The tip of a toy thumb is a sandwich of soft pads on a stiff floor. One part has to hold the sandwich together, pushed in by hand from the back of the thumb.

Layers, from the back face down:
- two foam pads, 5 mm each
- the plywood floor, 2 mm
- one foam pad, 5 mm, whose outer face grips objects

Further requirements:
- The floor has two slots, each 6.4 x 3.2 mm, in line across the thumb and 12 mm apart on centre. The foam has 5 mm round holes on the same centres.
- Nothing hard may come closer than 1.5 mm to the gripping face.
- The foam at the back is 34 mm wide here and must not be pulled through or pinched at one spot.
- It must stay in when the thumb is shaken or the pads are plucked.
- No glue and no tools. 20,000 a year.

Two slots in line suit a flat, two-pronged staple, laser-cut from 3 mm plywood.

The head is 26 mm long and 2.5 mm high with sloped ends, so it spreads its hold across the back foam. Each prong is 6.2 mm wide. It is larger than the 5 mm foam holes, so all three pads grip it.

The catch is 12.1 mm under the head: two pads, the floor and 0.1 mm of play. Barbs make the prong 7 mm wide there. A slit 2.6 mm wide and 14 mm deep lets each leg give the 0.3 mm it needs to pass the slot. With legs 1.8 mm thick and about 11 mm long, that is 1.5 x 1.8 x 0.3/121 = 0.7% strain. Birch plywood breaks at about 1%. A slit 1.2 mm wide and 12 mm deep would leave legs 2.5 mm thick and about 9 mm long, which are likely to crack on the way in: 1.5 x 2.5 x 0.3/81 = 1.4%. The snap must still be tested.

The prongs end 15.1 mm down, which leaves 1.9 mm of foam under the gripping face.

The model, in FreeCAD:

```python
"""Thumb key. Pins the three pads to the floor: its split prongs snap out behind the floor, and end 2 under the face of the gripping pad."""

import FreeCAD as App
import Part
from FreeCAD import Vector

THIN, THICK = 2, 3  # thin-ply birch, sorted to 0.1
FOAM = 5
PLAY = 0.2  # tab in slot
LEAD_IN = 0.3
THUMB_KEY = (77.5, 26, 2.5)  # station, length and height of its head
PRONG = 6.2
PRONG_PITCH = 12
PRONG_BARB, PRONG_TOOTH = 0.4, 1.5  # height and length of each of two barbs
PRONG_SLIT = (14, 2.6)  # length and width: the legs bend to 0.7% strain to pass the floor


def mirrored(half):
    """The whole outline of a half that starts and ends on the y axis."""
    side = [c for c in half if c[0]]
    return side + [(-x, y) for x, y in reversed(side)]


def plate(corners):
    points = [Vector(x, y, 0) for x, y in corners]
    return Part.Face(Part.makePolygon(points + points[:1])).extrude(Vector(0, 0, THICK))


_, head, high = THUMB_KEY
half, catch = PRONG / 2, -2 * FOAM - THIN - PLAY / 2
barb, root, tooth, tip = half + PRONG_BARB, half - PRONG_BARB, catch - PRONG_TOOTH, catch - 2 * PRONG_TOOTH

part = plate(mirrored([(head / 2, 0), (head / 2 - 3, high)]))
top_corners = [
    e for e in part.Edges
    if abs(e.CenterOfMass.y - high) < 1e-4 and abs(e.CenterOfMass.z - THICK / 2) < 1e-4
]
part = part.makeFillet(4, top_corners)

prong = plate(mirrored([(root - PRONG_BARB, tip), (half, tooth), (root, tooth), (barb, catch - LEAD_IN), (barb, catch), (half, catch), (half, 0)]))

# slit with a round end, open at the tip
length, width = PRONG_SLIT
r = width / 2
end = tip + length
right, left = Vector(r, end - r, 0), Vector(-r, end - r, 0)
low_right, low_left = Vector(r, tip - 1, 0), Vector(-r, tip - 1, 0)
slit = Part.Wire([
    Part.LineSegment(low_right, right).toShape(),
    Part.Arc(right, Vector(0, end, 0), left).toShape(),
    Part.LineSegment(left, low_left).toShape(),
    Part.LineSegment(low_left, low_right).toShape(),
])
prong = prong.cut(Part.Face(slit).extrude(Vector(0, 0, THICK)))

prongs = [prong.translated(Vector(x, 0, 0)) for x in (-PRONG_PITCH / 2, PRONG_PITCH / 2)]
result = part.multiFuse(prongs).removeSplitter()
Part.show(result)
```
